Two copies of this jaw, facing each other across the cable, anchor it in a plug: 400,000 a year. They must centre any sheath from 8 to 17 mm and hold 80 N of pull rearward and 0.35 Nm of twist. Assume a friction of 0.3 for pull.

Take the pivot as datum: a 3 mm dowel, 16 mm from the cable's axis. The second copy is turned 180° about that axis, and both must open equally. Cheeks stand 13.2 mm either side of the middle, and a wall 15.3 mm behind the pivot.

A torsion spring round the dowel, 11.4 mm across and 21.1 long, drives the jaw shut with 405 N mm when closed, rising by 258 N mm per radian. Its leg points at the cable, 4.85 mm behind the pivot, 9.7 mm off the middle and 10 mm long. Before closing, a crank ending 6 mm in front of the pivot, 15.5 to 18.2 mm from the cable's axis, must be able to hold the jaw open.

A sheath that varies by 9 mm suits an eccentric. Its centre sits 9.7 mm from the pivot, and its 90° V centres the cable. Over 61° of swing the clear diameter goes from 6.9 to 18.4 mm.

The V touches the cable in front of the pivot, so a rearward pull rolls it tighter. The worst case is 17 mm: with 650 N mm, a contact 9.5 mm ahead and 10 mm below, and 0.3 raised to 0.42 by the V, the pair holds 2 × 0.42 × 650 / (9.5 − 4.2) ≈ 103 N. Twist needs a friction of 0.38 at 8 mm, so pointed ribs bite the sheath; to be tested.

Toothed sectors at both ends, module 1.6 on a 16 mm pitch radius, keep the jaws in step. One side is offset by half a tooth, so identical jaws mesh and one mould serves both.

The spring sits between the sectors, and a paddle in front rests on the crank. Glass-filled polyamide keeps teeth and paddle stiff.

The model, in CadQuery:

```python
"""Cable jaw. Two toothed sectors, bridged by the cam and by the paddle that a crank lifts"""

from math import acos, cos, degrees, radians, sin, tan
import cadquery as cq

DRAFT = 0.6
JAW_X = 114
JAW_Z = 16
JAW_SWING = 61
JAW_Y = 13
SECTOR_Y = 11
HUB_R = 3.5
PIVOT_D = 3
MODULE, BACKLASH = 1.6, 0.2
TOOTH = 180 * MODULE / JAW_Z  # degrees from tooth to tooth
CAM_THROW, CAM_AT, CAM_R, WAIST_Y, CAM_TOP = 9.7, 25, 2.3, 1, 6  # an eccentric V of 90 degrees: from the pivot, and its radius at the apex
CAM_RIBS, POINT_PITCH, POINT_DEPTH = range(15, -61, -15), 1.4, 0.5
COIL_WIRE = 1.7
COIL_D = 9.7
JAW_LEG = 10
COIL_R = (COIL_D + COIL_WIRE) / 2
OPENED = cq.Location((JAW_X, 0, JAW_Z), (0, 1, 0), JAW_SWING).inverse  # the plug's frame, from a jaw that is wide open


def section(y, points):
    """A closed wire at y from (x, z) points."""
    return cq.Wire.makePolygon([cq.Vector(x, y, z) for x, z in points], close=True)


def flank(r):
    """Half the angle of an involute tooth at radius r."""
    involute = lambda a: degrees(tan(a) - a)
    return TOOTH / 4 - degrees(BACKLASH / 4 / JAW_Z) + involute(radians(20)) - involute(acos(min(1, JAW_Z * cos(radians(20)) / r)))


def on_jaw(r, angle):
    """A place on the closed upper jaw, from its pivot. Angles count forward from the cable's side."""
    return -r * sin(radians(angle)), -r * cos(radians(angle))


TEETH = {1: [TOOTH * (-0.25 - k) for k in range(4)], -1: [TOOTH * (-0.75 - k) for k in range(3)]}  # half a tooth apart, so that like jaws mesh


def cam_room():
    """What a jaw's cam may fill: inside the cranks, and under the spring."""
    corners = [(SECTOR_Y, -200), (SECTOR_Y, 10.4), (7.5, 13.2), (2.8, 14.9)]
    corners += [(-y, z) for y, z in reversed(corners)]
    inside = cq.Workplane("YZ").polyline(corners).close().extrude(200).val().moved(OPENED)
    below = cq.Workplane("XY", origin=(0, 0, -CAM_TOP)).rect(100, 100).extrude(-50)
    return cq.Workplane(obj=inside).intersect(below)


def leg_pocket():
    """Seats the spring's short leg in the cam."""
    return (
        cq.Workplane("XY", origin=(COIL_R, SECTOR_Y, -JAW_LEG - 0.4))
        .rect(-(COIL_WIRE + 0.4), -(COIL_WIRE + 0.8), centered=False)
        .workplane(offset=JAW_LEG + 0.4)
        .rect(-(COIL_WIRE + 0.6), -(COIL_WIRE + 1), centered=False)
        .loft()
    )


def jaw_cam():
    """Two cones of pointed saw teeth, which centre the cable and which a pull rolls tighter."""
    cx, cz = on_jaw(CAM_THROW, CAM_AT)
    saw = [on_jaw(1, 35), *[on_jaw(r, a + ahead) for a in CAM_RIBS for r, ahead in [(0.92, 4), (1, 0)]], on_jaw(2, -135), on_jaw(2, 120)]
    rows = [(WAIST_Y + k * POINT_PITCH / 2, k % 2 * POINT_DEPTH) for k in range(11)] + [(JAW_Y, 0)]
    rows = [(-y, dip) for y, dip in reversed(rows)] + rows
    wires = []
    for y, dip in rows:
        r = CAM_R + abs(y) - dip
        wires.append(section(y, [(cx + x * r, cz + z * r) for x, z in saw]))
    cones = cq.Workplane(obj=cq.Solid.makeLoft(wires, True))

    # stiffens the waist, clear of the cable
    waist = cq.Workplane("XZ", origin=(cx + 2.1, 0, cz))
    core = waist.circle(3.1).extrude(SECTOR_Y / 2, both=True)
    web = waist.polyline([(0, -0.3), (3.1, -0.3), (3.4, 4), (0, 4)]).close().extrude(SECTOR_Y / 2, both=True)

    # the rim passes the other jaw's rim and teeth
    rim = (
        cq.Workplane("XY")
        .polyline([(0, -JAW_Y), (13.3, -JAW_Y), (15.7, -5), (15.7, 5), (13.3, JAW_Y), (0, JAW_Y)])
        .close()
        .revolve(360, (0, 0, 0), (0, 1, 0))
    )
    return cones.union(core.union(web)).intersect(rim).intersect(cam_room()).cut(leg_pocket())


root, base, tip = JAW_Z - 1.25 * MODULE, JAW_Z * cos(radians(20)), JAW_Z + MODULE


def sector(side, teeth):
    """A toothed plate with its hub, on one side of the jaw."""
    plane = cq.Workplane("XZ", origin=(0, side * SECTOR_Y, 0))
    thick = -side * (JAW_Y - SECTOR_Y)
    # the crank passes through its notch
    profile = plane.polyline([(10, -2), (1.6, 3), (-2.2, 2.6), (-6.6, -1.8), (-6.6, -5.4), (-3.6, -4.4), (4.3, -8.8)])
    for a in teeth:
        rise, fall = [[on_jaw(r, a + way * flank(r)) for r in (base, JAW_Z, JAW_Z + MODULE / 2, tip)] for way in (1, -1)]
        profile = (
            profile.lineTo(*on_jaw(root, a + flank(base)))
            .lineTo(*rise[0])
            .spline(rise[1:], includeCurrent=True)
            .lineTo(*fall[-1])
            .spline(fall[-2::-1], includeCurrent=True)
            .lineTo(*on_jaw(root, a - flank(base)))
        )
    plate = profile.close().extrude(thick)
    hub = plane.circle(HUB_R).extrude(thick)
    pivot = plane.circle((PIVOT_D + 0.15) / 2).extrude(thick)
    return plate.union(hub).cut(pivot)


part = sector(1, TEETH[1]).union(sector(-1, TEETH[-1])).union(jaw_cam())

sections = []
for y, toe, top in [(-JAW_Y, -8.8, (-5.9, -0.3)), (0, -11, (-6.3, 3.4)), (JAW_Y, -8.8, (-5.9, -0.3))]:  # paddle
    sole = abs(y) * tan(radians(DRAFT)) - 6.05
    wire = section(y, [(toe, sole), (-5.4, sole), top])
    sections.append(wire.fillet2D(1, wire.Vertices()))
paddle = cq.Workplane(obj=cq.Solid.makeLoft(sections, True))

result = part.union(paddle)
```
